- Stops a free-running gear from moving along its splined shaft.
- One side: the gear's hub face, from 34 mm diameter outward, and the end of its 33.9 mm bush. Other side: usually a circlip about 34 mm across, which must not be turned or rubbed by the gear.
- Shaft spline: 36 teeth, module 0.8, 25° flanks, 29.84 mm over the tips.
- Some gears take it inside a recess of 41 mm diameter.
- Thrust up to 1.8 kN, when the gear is locked to the shaft. Otherwise the gear slides on it in engine oil.
- Ten per gearbox: 400,000 a year.

The circlip ends where the gear's bore begins, so it cannot hold the gear itself. The washer bridges the two: at 38 mm outside it gives the hub a ring 2 mm wide, and still clears the 41 mm recess by 1.5 mm all round. The pressure is 1,800 / (π/4 x (38² - 34²)) = 8 MPa.

Its bore carries the shaft's full spline. The washer therefore turns with the shaft, and all the rubbing stays between it and the gear, away from the circlip.

At 400,000 a year it is blanked from 1.5 mm C45 strip and broached in stacks, which gives a clean spline cheaply. It is hardened to resist the gear's wear. Both faces are alike, so it goes on either way round.

CAD program (CadQuery, mm):

```python
"""Thrust washer."""

import cadquery as cq
from math import acos, cos, degrees, pi, radians, sin, tan


def polar(radius, angle):
    return radius * cos(radians(angle)), radius * sin(radians(angle))


ADDENDUM = 0.9
SPLINE = (0.8, 36, -0.25, 25)  # module, count, shift, angle
BACKLASH, SPLINE_PLAY = 0.1, 0.07
WASHER = 1.5
WASHER_D = 38


def tip_radius(teeth):
    module, count, shift, _ = teeth
    return module * (count / 2 + shift + ADDENDUM)


def half_gap(teeth, r):
    """Half the angle between two involute flanks at radius r."""
    module, count, shift, angle = teeth
    pitch_r, alpha = module * count / 2, radians(angle)
    roll = acos(pitch_r * cos(alpha) / r)
    at_pitch = (module * (pi / 2 - 2 * shift * tan(alpha)) + BACKLASH) / 2 / pitch_r
    return degrees(at_pitch + tan(roll) - roll - tan(alpha) + alpha)


def spline_bore(teeth):
    module = teeth[0]
    return tip_radius(teeth) - 1.5 * module


def spline_hole(teeth):
    """The corners of the broached hole that slides on a spline; its flanks are straight"""
    module, count, _, _ = teeth
    half = [(r, half_gap(teeth, r) - degrees(SPLINE_PLAY / r)) for r in (spline_bore(teeth), tip_radius(teeth) + 0.1 * module)]
    corners = [(r, -angle) for r, angle in half[::-1]] + half
    return [polar(r, angle + k * 360 / count) for k in range(count) for r, angle in corners]


result = (
    cq.Workplane("XY")
    .circle(WASHER_D / 2)
    .polyline(spline_hole(SPLINE))
    .close()
    .extrude(WASHER)
)
```
